- One sheet of the stator in a flat brushless motor whose rotor turns outside it.
- Seat: a 60.96 mm tube with one flat, 29.98 mm from the axis, which must stop the stack from turning.
- Rotor: 42 magnets, each 5.2 mm wide, their faces at 40.35 mm radius. Estimated gap field 0.85 T.
- Speed 1,944 rpm, so the field alternates at 680 Hz.
- Winding: 36 coils, one round each tooth, two layers of 0.53 mm wire, lying between 32.6 and 38.8 mm radius, over 0.15 mm of insulation.
- 42 sheets make a stack 15 mm long, bonding included.
- Peak motor torque 3.11 N m over the whole stack.
- 63,000 sheets a year.

At 680 Hz solid iron would overheat, so the stack is built of 0.35 mm M270-35A. 42 sheets take 14.7 mm and leave 0.3 mm for coating and bond. With 63,000 a year a progressive die pays, and the strip's own coating insulates the sheets from each other.

The outside is 80 mm, which leaves a 0.35 mm air gap. Each tooth is 2.6 mm wide under a 5.2 mm shoe: 0.85 T × 5.2 / 2.6 = 1.7 T, close to what the steel takes well. The ring behind the teeth is 1.6 mm and carries half a tooth's flux, about 1.4 T. The slots start at 32.1 mm radius and end under the shoes at 39.1 mm, so coil and insulation fit. The 61 mm bore has one flat, 30 mm from the axis, that keys every sheet the same way round.

The model, in CadQuery:

```python
"""Lamination."""

from math import cos, radians, sin, sqrt
import cadquery as cq

STATOR_D = 80
STATOR_BORE = 61
STATOR_FLAT = 30
SHEET_T = 0.35
SLOTS = 36
BACK_IRON_R, TOOTH_W, SHOE_R, SHOE_W, SLOT_CORNER = 32.1, 2.6, 39.1, 5.2, 0.2


def polar(r, angle):
    return r * cos(radians(angle)), r * sin(radians(angle))


def stator_slot():
    """The slot between the tooth on +x and the next, open past the rim."""
    side = [(BACK_IRON_R, TOOTH_W / 2), (SHOE_R, TOOTH_W / 2), (SHOE_R, SHOE_W / 2), (STATOR_D / 2 + 1, SHOE_W / 2)]
    c, s = polar(1, 360 / SLOTS)
    return side + [(x * c + y * s, x * s - y * c) for x, y in side[::-1]]


def slotted_disc():
    slot = (
        cq.Workplane("XY")
        .polyline(stator_slot())
        .close()
        .extrude(SHEET_T)
        .edges("|Z")
        .sort(lambda e: e.Center().Length)[:4]
        .fillet(SLOT_CORNER)
        .val()
    )
    slots = cq.Workplane("XY").polarArray(0, 0, 360, SLOTS).eachpoint(lambda loc: slot.moved(loc))
    return cq.Workplane("XY").circle(STATOR_D / 2).extrude(SHEET_T).cut(slots)


half_flat = sqrt((STATOR_BORE / 2) ** 2 - STATOR_FLAT**2)
bore = (
    cq.Workplane("XY")
    .moveTo(-STATOR_FLAT, -half_flat)
    .threePointArc((STATOR_BORE / 2, 0), (-STATOR_FLAT, half_flat))
    .close()
    .extrude(SHEET_T)
)

result = slotted_disc().cut(bore)
```
